The upper side of a robot's outer arm carries three motors, belts and wiring, and needs a cover. Datum: the elbow joint's axis on the arm's top face, x toward the tool shaft at x 275.

Inside: a 60 mm square motor on the datum axis, 40 high; 40 mm motors at x 102, y −22, 97 high, and at x 112, y 29, 71 high; a round housing about the shaft, 97 mm across up to 6 and 79 up to 23. Above it a fixed 48 mm ring ends at 33. A 40 mm collar on the shaft comes down to 62 and must run free.

A connector plate, 131 x 75 mm, centred at x 37 with its top at 120, is fixed to the arm and stays in reach. The cover must lift off over it and its conduit.

M4 threads: x −12, y ±56, and x 237, y ±49. The arm's edge has a radius of 68 mm behind and 57 at the nose. Indoors; 1,200 a year.

The one close fit is at the shaft: the collar must enter the cover without rubbing. A turret there ends at 93 mm with a 43 mm hole, 1.5 mm clear all round. Inside, a skirt with a 48.3 mm bore slips over the fixed ring and centres the turret. The screw holes are 5.5 mm wide for M4, so they don't fight it. The skirt also shuts the turret off from the belts.

ABS, injection moulded, gives skirt, turret and screw seats in one piece. Walls are 2.5 mm with 3° of draft on the sides, and inside corners are rounded.

The roof is a shallow arc over the motors, with a lower shoulder along each side. Round the connector plate a raised pad leaves a window of 133 x 77 mm, 1 mm clear, through which plate and conduit pass when the cover is lifted. Four scallops in the sides let a driver reach the screws, whose seats are 3 mm above the arm.

CAD program (CadQuery, mm):

```python
"""Cover."""

import math
import cadquery as cq

ARM2_L = 275
CLEAR = {3: 3.4, 4: 4.5, 5: 5.5, 6: 6.6, 8: 9}
ARM2_SIDE_R = 3000
COVER_WALL, COVER_DRAFT, COVER_REAR_R, COVER_NOSE_R = 2.5, 3, 63.5, 52.5
COVER_ROOT, SHOULDER_FADE = COVER_WALL / 2, 15  # the radius in a corner between two walls; the x at which it ends on the shoulders
HUMP_X, HUMP_R = 235, 42  # the front end of the raised roof's outline
ROOF, SHOULDER = (17, 117.5, 430, 5), (5, 99, 730, 6)  # x and z of the crest, radius of the arc, radius of the edge
TURRET_D, TURRET_H, TURRET_STEP, TURRET_DRAFT, COLLAR_WAY = 49, 93, 15, 1.2, 43
SKIRT_Z, SKIRT_H, SKIRT_PLAY, SKIRT_WALL = 28, 6, 0.3, 2  # the turret runs on inside and centres the cover on the fixed ring, NUT_D across
SCALLOP_R, SCALLOP_FLOOR = 8, 3
COVER_SCREWS = [(x, s * y) for x, y in ((-12, 56), (237, 49)) for s in (-1, 1)]
PAD_X, PAD_L, PAD_W, PAD_H, PAD_CORNER, PAD_DRAFT = 37, 138, 82, 118.5, 10, 10
NUT_D = 48


def tan(angle):
    return math.tan(math.radians(angle))


def polar(r, angle, about=(0, 0)):
    return about[0] + r * math.cos(math.radians(angle)), about[1] + r * math.sin(math.radians(angle))


NOSE = (ARM2_L, 0)


def turned(*profile):
    """A body of revolution about z through points (radius, z)."""
    return cq.Workplane("XZ").polyline(profile).close().revolve(360, (0, 0), (0, 1))


def seams(body, *parts):
    """The edges of the body that none of the parts it was made from had."""
    old = cq.Compound.makeCompound([edge for part in parts for edge in part.edges().vals()])
    return body.edges().filter(lambda e: old.distance(cq.Vertex.makeVertex(*e.positionAt(0.5).toTuple())) > 0.01)


def two_circles(rear, nose, length, side=None):
    """A plan round two circles on x, joined by arcs of radius side, or by straight lines."""
    if side:
        x = (length ** 2 + (side - rear) ** 2 - (side - nose) ** 2) / (2 * length)
        y = math.sqrt((side - rear) ** 2 - x * x)
        angles = math.degrees(math.atan2(y, -x)), math.degrees(math.atan2(y, length - x))
    else:
        angles = (math.degrees(math.acos((rear - nose) / length)),) * 2
    (x0, y0), (x1, y1) = polar(rear, angles[0]), polar(nose, angles[1], (length, 0))
    plan = cq.Workplane("XY").moveTo(x0, y0).threePointArc((-rear, 0), (x0, -y0))
    plan = plan.threePointArc((x, y - side), (x1, -y1)) if side else plan.lineTo(x1, -y1)
    plan = plan.threePointArc((length + nose, 0), (x1, y1))
    if side:
        plan = plan.threePointArc((x, side - y), (x0, y0))
    return plan.close()


def arched(plan, roof, inset, drop):
    """A drafted body on the plan, under a roof that is an arc seen from the side."""
    x, crest, radius, edge = roof
    barrel = (
        cq.Workplane("XZ", origin=(x, 0, crest - radius))
        .circle(radius - inset)
        .extrude(2 * COVER_REAR_R, both=True)
    )
    return (
        plan.extrude(crest + 10, taper=COVER_DRAFT)
        .translate((0, 0, -drop))
        .intersect(barrel)
        .faces(">Z")
        .edges()
        .fillet(edge - inset)
    )


def cover_body(inset):
    """The cover's outside, or with its wall as inset the room in it."""
    drop = 1 if inset else 0
    side = inset - drop * tan(COVER_DRAFT)
    turret_r, lean = TURRET_D / 2 - inset, tan(TURRET_DRAFT)
    hump = arched(two_circles(COVER_REAR_R - side, HUMP_R - side, HUMP_X), ROOF, inset, drop)
    shoulder = arched(
        two_circles(COVER_REAR_R - 0.3 - side, COVER_NOSE_R - side, ARM2_L, ARM2_SIDE_R - side), SHOULDER, inset, drop
    )
    body = hump.union(shoulder)
    if not inset:  # the crease along each shoulder, ahead of where that fades out
        ahead = cq.Workplane("XY").box(400, 300, 300, centered=(False, True, True)).translate((SHOULDER_FADE, 0, 0))
        fade = body.cut(ahead)
        front = body.intersect(ahead)
        crease = sorted(seams(front, hump, shoulder).edges("%ELLIPSE").vals(), key=lambda e: e.Length())[-2:]
        body = front.newObject(crease).fillet(COVER_ROOT).union(fade)

    # pad round the connector plate; its window lets the cover lift over that plate and along the conduit
    grow = 18 * tan(PAD_DRAFT) - inset
    outline = cq.Sketch().rect(PAD_L + 2 * grow, PAD_W + 2 * grow).vertices().fillet(PAD_CORNER + grow)
    pad = cq.Workplane("XY", origin=(PAD_X, 0, PAD_H - 18)).placeSketch(outline).extrude(18, taper=PAD_DRAFT)
    body = seams(body.union(pad), body, pad).fillet(COVER_ROOT + inset)

    neck, step = (turret_r + TURRET_STEP * lean, TURRET_H - TURRET_STEP), 0 if inset else 0.4
    lip = [(COLLAR_WAY / 2, TURRET_H - inset), (turret_r, TURRET_H - 2 * inset)] if inset else [(turret_r - 0.4, TURRET_H), (turret_r, TURRET_H - 0.5)]
    band = [neck] if inset else [neck, (neck[0] + step, neck[1] - step)]
    foot = [(turret_r + step + (TURRET_H - 10) * lean, 10)]
    if inset:  # the skirt, with its seat and lead-in
        fit, top = (NUT_D + SKIRT_PLAY) / 2, SKIRT_Z + SKIRT_H
        skirt = turned(
            (0, SKIRT_Z),
            (fit + SKIRT_WALL, SKIRT_Z),
            (fit + SKIRT_WALL + TURRET_H * tan(1), SKIRT_Z + TURRET_H),
            (0, SKIRT_Z + TURRET_H),
        ).translate((*NOSE, 0))
        around = body.cut(skirt)
        root = max(seams(around, body, skirt).vals(), key=lambda e: e.Length())
        body = around.newObject([root]).fillet(COVER_ROOT)
        foot = [(turret_r + (TURRET_H - top - 1.5) * lean, top + 1.5), (fit - 0.05, top), (fit + 0.05, SKIRT_Z + 1), (fit + 1.05, SKIRT_Z - 1)]
    turret = turned((0, foot[-1][1]), (0, TURRET_H - inset), *lip, *band, *foot).translate((*NOSE, 0))
    joined = body.union(turret)
    body = joined if inset else seams(joined, body, turret).fillet(COVER_ROOT)

    for x, y in COVER_SCREWS:  # scallops for the screws
        floor, top = (-2 if inset else SCALLOP_FLOOR), PAD_H + 2
        width = 2 * (SCALLOP_R + inset + (top - SCALLOP_FLOOR) * tan(1))
        scallop = (
            cq.Workplane("XY", origin=(x, y + math.copysign(15, y), top))
            .slot2D(30 + width, width, 90)
            .extrude(floor - top, taper=1)
        )
        scalloped = body.cut(scallop)
        if inset:  # where it meets wall and roof
            edges = seams(scalloped, body, scallop).filter(lambda e: e.Center().z > SCALLOP_FLOOR)
        else:  # round its floor
            edges = scalloped.edges(cq.selectors.NearestToPointSelector((x, y - math.copysign(5, y), floor)))
        body = edges.fillet(COVER_ROOT)
    return body


def cover_openings():
    """The screws' holes and the way for the upper collar."""
    # wide, so that the skirt alone sets the turret's place
    holes = cq.Workplane("XY").pushPoints(COVER_SCREWS).circle(CLEAR[5] / 2).extrude(SCALLOP_FLOOR)
    way = cq.Workplane("XY", origin=(*NOSE, TURRET_H)).circle(COLLAR_WAY / 2).extrude(-COVER_WALL)
    return holes.union(way)


cover = cover_body(0).cut(cover_body(COVER_WALL)).cut(cover_openings())

result = cover
```
